- A bevel gear at the end of a hollow idler shaft in a robot's wrist. It drives an identical gear on the next shaft.
- Datum: the front face of the shaft's bearing; forward is positive.
- Shaft: a steel tube, 70 mm outside and 63 inside, ending at 8.0.
- The gear must also hold the bearing's inner ring (70 bore, 78 across).
- The two shafts' axes cross at 43.45, and their pitch cones together make 110°. The ratio is 1:1.
- It turns inside a 90 mm bore, and hoses need the 63 mm passage kept open.
- Torque: 25 N m continuous, 63 N m peak, and 145 N m if the brake drops.
- Backlash about 0.06 mm; greased.
- Two per robot, so 1,600 a year.

Equal gears share the 110° as two cones of 55°. The 90 mm bore limits the diameter: 28 teeth of module 3 come to 87.1 mm over the tips.

The brake is the worst case. At the mean radius of 38.7 mm it makes 145 / 0.0387 = 3,750 N on the 8 mm face, so the gear is 42CrMo4 with induction-hardened teeth. It is turned from tube, its teeth are milled and its seat is ground.

The tube's wall is only 3.5 mm, too thin for a keyway. Six 4 mm dowels go radially through gear and tube instead, reamed together 4 mm from the bearing. Each carries 145 / (6 × 0.035) = 690 N, or 55 MPa in shear.

The seat is 8.3 mm deep, 0.3 more than the tube's end, so the gear rests on the bearing's ring and not on the tube. A raised face 77 mm across touches that ring alone. Ahead of the tube the bore continues at 63 mm.

The model, in build123d:

```python
"""Idler crown. Forward is +z, and the front face of the shaft's bearing lies at z = 42."""

import math
from dataclasses import dataclass
from types import SimpleNamespace as Sizes
from build123d import *

WEDGE = 140
SLANT = 35
WRIST_BORE, LINER = 60, 1.5
APEX = WEDGE / 2 / math.cos(math.radians(SLANT))  # where the two slanted axes meet
BEVEL_MODULE, ADDENDUM, DEDENDUM, ROOT_ROUND = 3, 2.7, 3.4, 0.9
BEVEL_PLAY = 0.03
BEVEL_CROWN = Sizes(teeth=28, cone=90 - SLANT, face=8)
PITCH = {3: 0.5, 4: 0.7, 5: 0.8, 6: 1, 8: 1.25, 10: 1.5, 12: 1.75, 16: 2, 20: 2.5}
CUT = Mode.SUBTRACT
Z = Vector(0, 0, 1)


def sin(angle):
    return math.sin(math.radians(angle))


def cos(angle):
    return math.cos(math.radians(angle))


def tan(angle):
    return math.tan(math.radians(angle))


def circle(count, d, first=0, centre=(0, 0)):
    return [(centre[0] + d / 2 * cos(first + 360 * k / count), centre[1] + d / 2 * sin(first + 360 * k / count)) for k in range(count)]


def corners(points):
    """Each corner of a polygon, the ways to its neighbours, and its radius or chamfer."""
    for before, here, after in zip([points[-1], *points], points, [*points[1:], points[0]]):
        p = Vector(*here[:2])
        yield p, (Vector(*before[:2]) - p).normalized(), (Vector(*after[:2]) - p).normalized(), here[2] if len(here) > 2 else 0


def outline(points):
    """The face inside corners (x, y) or (x, y, radius)."""
    stops = []
    for p, a, b, r in corners(points):
        half = a.get_angle(b) / 2
        stops.append((p + a * (r / tan(half)), p + (a + b).normalized() * (r / sin(half) - r), p + b * (r / tan(half))) if r else (p,))
    edges = []
    for here, after in zip(stops, [*stops[1:], stops[0]]):
        edges += [Edge.make_three_point_arc(*here)] if len(here) > 1 else []
        edges.append(Edge.make_line(here[-1], after[0]))
    return Face(Wire(edges))


def chamfered(points):
    """A polygon whose corners (r, z, chamfer) are broken."""
    return [(q.X, q.Y) for p, a, b, c in corners(points) for q in ((p + a * c, p + b * c) if c else (p,))]


def turned(profile, on=Plane.XY, mode=Mode.ADD):
    """Revolves a half section (r, z, chamfer) about the plane's normal."""
    rounded(chamfered(profile), on, mode)


def rounded(profile, on=Plane.XY, mode=Mode.ADD):
    """Revolves a half section (r, z, radius) about the plane's normal."""
    revolve(on * (Plane.XZ * outline(profile)), Axis(on.origin, on.z_dir), mode=mode)


@dataclass
class Holes:
    """Holes that start on a face. tap: length of thread, of size d. seat: diameter and depth of a counterbore, which starts `over` above the face. flat: bored to a flat floor."""

    face: Plane
    at: list
    d: float
    depth: float
    tap: float = 0
    seat: tuple = ()
    over: float = 0
    through: bool = False
    ream: bool = False
    fine: float = 0
    flat: bool = False

    @property
    def pitch(self):
        return self.fine or PITCH[self.d]

    @property
    def core(self):
        return round(self.d - self.pitch + 0.01, 1) if self.tap else self.d

    @property
    def sunk(self):
        return self.seat[1] if self.seat else 0

    def seats(self, lift=0):
        """Where the heads of screws bear."""
        return [self.face.location * Pos(*p, lift - self.sunk) for p in self.at]

    def threads(self):
        ends = [[list(self.face.from_local_coords((*p, z))) for z in (-self.sunk, -self.tap)] for p in self.at]
        return [{"male": False, "d": self.d, "pitch": self.pitch, "from": a, "to": b} for a, b in ends]


def drill(*sets):
    for h in sets:
        top, steps = h.over + 0.01, []
        for d, depth in [*([h.seat] if h.seat else []), *([(h.d, h.tap)] if h.tap else []), *([] if h.tap == h.depth else [(h.core, h.depth)])]:
            steps, top = [*steps, (d / 2, top), (d / 2, -depth)], -depth
        point = 0 if h.through or h.flat else h.core / 2 * tan(20)
        cutter = Solid.revolve(Plane.XZ * outline([(0, h.over + 0.01), *steps, (0, top - point)]), 360, Axis.Z)
        add([h.face.location * Pos(*p) * cutter for p in h.at], mode=CUT)


def on_cone(gear, back, height):
    """(radius, distance from the apex) of a point `back` from the teeth's outer end, at a height over the pitch cone that shrinks toward the apex."""
    reach = BEVEL_MODULE * gear.teeth / 2 / sin(gear.cone)
    share = 1 - back / reach
    return share * (reach * sin(gear.cone) + height * cos(gear.cone)), share * (reach * cos(gear.cone) - height * sin(gear.cone))


def bevel_blank(gear, bore, apex=0, way=1):
    """The toothed end of a half section, from the outer tip inward to the bore; the gear's body lies that way from its apex."""
    points = [on_cone(gear, 0, ADDENDUM), on_cone(gear, gear.face, ADDENDUM), on_cone(gear, gear.face, -DEDENDUM - 0.6)]
    return [(r, apex + way * z) for r, z in [*points, (bore / 2, points[-1][1])]]


def gap_width(gear, height):
    """Half a tooth gap at the outer end, from the involute of the back cone."""
    pitch = BEVEL_MODULE * gear.teeth / 2 / cos(gear.cone)
    angles = [math.acos(pitch * cos(20) / r) for r in (pitch + height, pitch)]
    spread = (math.tan(angles[0]) - angles[0]) - (math.tan(angles[1]) - angles[1])
    return (pitch + height) * ((math.pi * BEVEL_MODULE / 2 + BEVEL_PLAY) / 2 / pitch + spread)


def bevel_gaps(gear, apex=0, way=1, first=0):
    """Cuts straight bevel teeth, with a gap `first` pitches from the x axis."""
    def corner(back, height, hand):
        r, z = on_cone(gear, back, height)
        return Vector(r, hand * gap_width(gear, height) * r / on_cone(gear, 0, height)[0], apex + way * z)

    heights, ends = (ROOT_ROUND - DEDENDUM, 0, ADDENDUM + 0.6), []
    for back in (-5, gear.face + 0.4):
        flanks = [Edge.make_three_point_arc(*(corner(back, h, hand) for h in heights)) for hand in (-1, 1)]
        root = Edge.make_three_point_arc(corner(back, heights[0], -1), corner(back, -DEDENDUM, 0), corner(back, heights[0], 1))
        top = Edge.make_line(corner(back, heights[2], -1), corner(back, heights[2], 1))
        ends.append(Wire([root, flanks[1], top, flanks[0]]))
    gap = Solid.make_loft(ends, True)
    add([Rot(0, 0, 360 * (k + first) / gear.teeth) * gap for k in range(gear.teeth)], mode=CUT)


def tip_radius(gear):
    return on_cone(gear, 0, ADDENDUM)[0]


def radial(r, z, count, first=0):
    """Planes that look outward, evenly round the z axis."""
    return [Plane((x, y, z), Z, (x, y, 0)) for x, y in circle(count, 2 * r, first)]


def cross_pins(d, r, z, count, first=0):
    """Holes for dowels, reamed through a hub and its tube together."""
    return [Holes(face, [(0, 0)], d, r - WRIST_BORE / 2, through=True, ream=True) for face in radial(r, z, count, first)]


SLEEVE_BORE = WRIST_BORE + 2 * LINER
IDLER_BEARINGS_Z = (22, 32)
CROWN_Z = IDLER_BEARINGS_Z[1] + 10
IDLER_END = 50
CROWN = [(35.02, CROWN_Z, 0.4), (38.5, CROWN_Z), (38.5, CROWN_Z + 0.6), (tip_radius(BEVEL_CROWN), CROWN_Z + 0.6), *bevel_blank(BEVEL_CROWN, SLEEVE_BORE, APEX, -1), (SLEEVE_BORE / 2, IDLER_END + 0.3), (35.02, IDLER_END + 0.3)]
CROWN_HOLES = cross_pins(4, tip_radius(BEVEL_CROWN), CROWN_Z + 4, 6)
profile = CROWN
gear = BEVEL_CROWN
holes = CROWN_HOLES
apex = APEX
way = -1
first = 0

with BuildPart() as p:
    turned(profile)
    bevel_gaps(gear, apex, way, first)
    drill(*holes)

result = p.part
```
